What is wanted is the rear closing shell of a legged chair's body, 100 a year.

- Measured from the centre line and mid-height of the body's rear end.
- It closes a body 444 mm wide and 228 mm high, with a deck 330 mm wide and a belly 300 mm wide. What must be shut is the bay between two walls, 182 mm apart at mid-height and 244 mm at deck and belly; outside them the hips are open.
- The rear thighs swing past on both sides. Rolled fully inward, their inner faces come to 209 mm from the centre line at the height of the shell's lower edge, and lean outward above it at 17°.
- A camera looks out through a clear flat pane, seen as a round-ended 200 x 90 mm field centred 26 mm above mid-height. The pane is 6 mm larger all round and bonded on from behind.
- A lining is bonded inside the rim.
- Free depth behind the body: 80 mm.
- Rain, sun, an attendant's knees.

The thighs fix the width. A shell that continued the sides of the body would leave them only a few millimetres, so this one is 360 mm wide: it still covers the bay between the walls, and is more than 40 mm clear of a thigh rolled fully inward. Its round corners leave those of the deck up to 13 mm proud of the rim, and those of the belly up to 9 mm.

For 100 a year I form it from 4 mm ABS sheet over a single tool, about 3 mm thick when drawn, and paint it, since bare ABS turns brittle in the sun. The walls start at 6° or more to the draw and round over to a flat back 51 mm deep. The lower corners have a 62 mm radius and the upper ones 48 mm, which keeps the sheet from thinning there.

The flat back is 276 x 160 mm. The camera's pane, 212 x 102 mm, lies wholly on it, so it can be cut from flat sheet and glued without forming. Its opening is routed after forming, in the same fixture that holds the shell for trimming the rim.

The part in FreeCAD (millimetres):

```python
"""Tail shell."""

import math
import FreeCAD as App
import Part
from FreeCAD import Vector

BODY_H = 228
BODY_TOP_R = 48
BODY_BOTTOM_R = 62
NOSE_WALL = 3
NOSE_DEPTH = 51  # from the rim to the flat back
TAIL_HALF, TAIL_WINDOW, TAIL_WINDOW_Y = 180, (200, 90), 26  # narrow, so that the rear thighs roll past it


def polar(r, angles):
    return [(r * math.cos(math.radians(a)), r * math.sin(math.radians(a))) for a in angles]


def loop(half, y0, y1, r0, r1, count=64):
    """Evenly spaced points round a rectangle with round corners, from the middle of its y0 side."""
    corners = [(half - r0, y0 + r0, r0), (half - r1, y1 - r1, r1), (r1 - half, y1 - r1, r1), (r0 - half, y0 + r0, r0)]
    fine = [Vector(0, y0, 0)]
    for k, (x, y, r) in enumerate(corners):
        fine += [Vector(x + u, y + v, 0) for u, v in polar(r, range(90 * k - 90, 90 * k + 1, 3))]
    fine.append(Vector(0, y0, 0))
    run = [0.0]
    for a, b in zip(fine, fine[1:]):
        run.append(run[-1] + (b - a).Length)
    points = []
    for k in range(count):
        s = run[-1] * k / count
        i = max(j for j in range(len(fine) - 1) if run[j] <= s)
        points.append(fine[i] + (fine[i + 1] - fine[i]) * ((s - run[i]) / (run[i + 1] - run[i])))
    return points


def smooth_wire(points):
    curve = Part.BSplineCurve()
    curve.interpolate(Points=points, PeriodicFlag=True, Parameters=[float(k) for k in range(len(points) + 1)])
    return Part.Wire([curve.toShape()])


def dome(rim, flat, depth, wall=0.0, draft=6):
    """Sections of a shell that curves from its rim at z = 0 to a flat at z = depth; with wall, of the room inside it."""
    angles = [math.radians(draft + (86 - draft) * k / 11) for k in range(12)]
    rise, draw = math.sin(angles[-1]) - math.sin(angles[0]), math.cos(angles[0]) - math.cos(angles[-1])
    inset = sum((a - b).Length for a, b in zip(rim, flat)) / len(rim)
    wires = []
    for angle in angles:
        points = [a + (b - a) * ((math.cos(angles[0]) - math.cos(angle)) / draw) for a, b in zip(rim, flat)]
        slope = math.atan2(inset / draw * math.sin(angle), depth / rise * math.cos(angle))
        z = depth * (math.sin(angle) - math.sin(angles[0])) / rise - wall * (math.sin(slope) if angle < angles[-1] else 1)
        inward = [Vector(0, 0, 1).cross(points[(k + 1) % len(points)] - points[k - 1]).normalize() for k in range(len(points))]
        wires.append(smooth_wire([p + n * (wall * math.cos(slope)) + Vector(0, 0, z) for p, n in zip(points, inward)]))
    return wires


def tail_sections(wall=0.0):
    return dome(loop(TAIL_HALF, -BODY_H / 2, BODY_H / 2, BODY_BOTTOM_R, BODY_TOP_R), loop(TAIL_HALF - 42, -80, 80, 36, 36), NOSE_DEPTH, wall, draft=10)


def tail_opening(z):
    width, height = TAIL_WINDOW
    r = height / 2
    x = width / 2 - r
    y0, y1 = TAIL_WINDOW_Y - r, TAIL_WINDOW_Y + r
    outline = [
        Part.LineSegment(Vector(-x, y0, z), Vector(x, y0, z)),
        Part.Arc(Vector(x, y0, z), Vector(x + r, TAIL_WINDOW_Y, z), Vector(x, y1, z)),
        Part.LineSegment(Vector(x, y1, z), Vector(-x, y1, z)),
        Part.Arc(Vector(-x, y1, z), Vector(-x - r, TAIL_WINDOW_Y, z), Vector(-x, y0, z)),
    ]
    return Part.Face(Part.Wire([c.toShape() for c in outline]))


def make_tail_shell():
    # solid, not ruled, not closed, degree up to 8
    outside = Part.makeLoft(tail_sections(), True, False, False, 8)
    room = Part.makeLoft(tail_sections(NOSE_WALL), True, False, False, 8)
    window = tail_opening(NOSE_DEPTH - 10).extrude(Vector(0, 0, 20))
    return outside.cut(room).cut(window)


result = make_tail_shell()
Part.show(result)
```
